This piece closes the underside of a box girder that joins the front and back legs of a travelling portal. The girder's two webs are 30 mm thick, 640 mm apart inside and 900 mm deep at mid-length. From the girder's middle, the webs run level for 990 mm each way, then slope down at 45° into the legs, where other plates close the box. In running, the crab's weight goes straight into the legs, and hard braking bends the girder with only 190 kN m. While a crab roller is changed, up to 2,200 kN rest on one web at the girder's middle, between legs 3,080 mm apart. The portal stands indoors, and two girders are built a year.

The flange works in plain tension or compression. The worst case is the roller change: 2,200 kN × 3.08 m / 4 makes 1,690 kN m, taking the legs as plain supports. The closed box has a section modulus of 24 million mm³. Even if the half under the loaded web carries everything, the flange sees about 140 MPa, which leaves room to spare. At 30 mm the plate's width is 21 times its thickness, so it needs no stiffeners against buckling, and it matches the webs for welding.

I saw it from a wide S355 flat to 1,980 mm, which is the level part between the two slopes. The width of 640 mm puts it between the webs, flush with their lower edges. It has no holes or bends. Two pieces a year justify nothing beyond a saw cut, and it is painted after the girder is welded.

The part in build123d (millimetres):

```python
"""Side bottom flange."""

from functools import cache
from math import cos, sin
from build123d import *

WALL = 30
LEG_Y = 1540
GIRDER_W = 700
HAUNCH = 550
FLANGE_W = GIRDER_W - 2 * WALL
S355 = "structural steel S355"
BROWN = "#8d5a46 paint"
BOTH = (-1, 1)


def bar(w, h, length, wall=0, mitre=0):
    """A flat or a hollow section along z, centred; with a mitre both ends lean, and the +x side is the short one."""
    with BuildPart() as part:
        with BuildSketch(Plane.XY.offset(-length / 2 - w * bool(mitre))):
            if wall:
                RectangleRounded(w, h, 2 * wall)
                RectangleRounded(w - 2 * wall, h - 2 * wall, wall, mode=Mode.SUBTRACT)
            else:
                Rectangle(w, h)
        extrude(amount=length + 2 * w * bool(mitre))
        for end in BOTH if mitre else ():
            split(bisect_by=Plane((0, 0, end * length / 2), z_dir=(sin(mitre), 0, end * cos(mitre))), keep=Keep.BOTTOM)
    return part.part


PIECES = {}


def listed(function, entry):
    name = " ".join(w.replace("m", "M", 1) if w[1:2].isdigit() else w for w in function.__name__.split("_")[1:])
    PIECES[name[0].upper() + name[1:]] = entry
    return cache(function)


def made(material, finish, **more):
    return lambda f: listed(f, {"folder": f.__name__[5:], "material": material, "finish": finish, **more})


@made(S355, BROWN)
def make_side_bottom_flange():
    return bar(FLANGE_W, WALL, 2 * (LEG_Y - HAUNCH))


result = make_side_bottom_flange()
```
